- This part covers the belt channel in a rodless cylinder's end cap and presses down the stack in it: steel band, plastic clamp, soft belt.
- Datum: x outward from the barrel's end, y across, z up from the recess floor in the cap.
- Recess: 23 wide, x 0 to 30, 1 mm below the cap's top. The channel in its floor is 9.4 wide.
- Threads: M3 at x 15.3, y ±7.
- Stack: top of the band at z -1.55. Pressure is wanted along the centre line from about x 5 to 22.
- A stud of the clamp, 2.4 mm across at x 2.9, reaches z -0.2.
- Room above: a stop unit overhangs x 0 to 6, 1.5 mm over the cap's top.
- Dust and chips, 5 to 60 °C. Bare metal must not rust.
- Needed: 6,000 a year.

A flat plate would cover the channel but not reach the band, 1.55 mm lower. A separate packing piece would be one more part to lose. So the plate carries its own bead, pressed down by 1.55 mm with 45° flanks. Its flat is 16 mm long and 1.2 wide, centred at x 13.5, and lies between the two screws. It also stiffens the plate along its length.

At 6,000 a year a progressive die pierces, beads and blanks it in one pass. Stainless 304 takes that forming and needs no coating.

The sheet is 1 mm thick, which brings it flush with the cap's top and well clear of the stop unit. At 22.6 mm wide it has 0.2 mm on each side in the recess. It runs from x 1 to 30. The screw holes are 3.4 mm, so the M3 screws do not fight the recess over its place.

The model, in CadQuery:

```python
"""Head plate. Its bead presses band, belt clamp and belt down. Origin: on the underside, over the barrel's end."""

import cadquery as cq

BAND_T = 0.15
BAND_Z = 36.8
CAP_L = 30
CAP_Z = (0, 39.5)
PLATE_L, PLATE_W, PLATE_T = 29, 22.6, 1
PLATE_Z = CAP_Z[1] - PLATE_T
PLATE_SCREW_X, PLATE_SCREW_Y = 15.3, 7
BEAD_X, BEAD_L, BEAD_W = 13.5, 16, 1.2
BEAD_H = PLATE_Z - BAND_Z - BAND_T
DOWN = (0, 0, -1)
EAST = (1, 0, 0)
SIDES = (1, -1)
M3_CLEAR = 3.4

plate = (
    cq.Workplane("XY", origin=(CAP_L - PLATE_L, 0, 0))
    .box(PLATE_L, PLATE_W, PLATE_T, centered=(False, True, False))
    .edges("|Z")
    .fillet(PLATE_T / 2)
    .faces(">Z")
    .workplane(origin=(0, 0, 0))
    .pushPoints([(PLATE_SCREW_X, side * PLATE_SCREW_Y) for side in SIDES])
    .hole(M3_CLEAR)
)

bead = (
    cq.Workplane(cq.Plane((BEAD_X, 0, 0), EAST, DOWN))
    .slot2D(BEAD_L + 2 * BEAD_H, BEAD_W + 2 * BEAD_H)
    .extrude(BEAD_H, taper=45)
)

result = plate.union(bead).cut(bead.translate((0, 0, PLATE_T)))
```
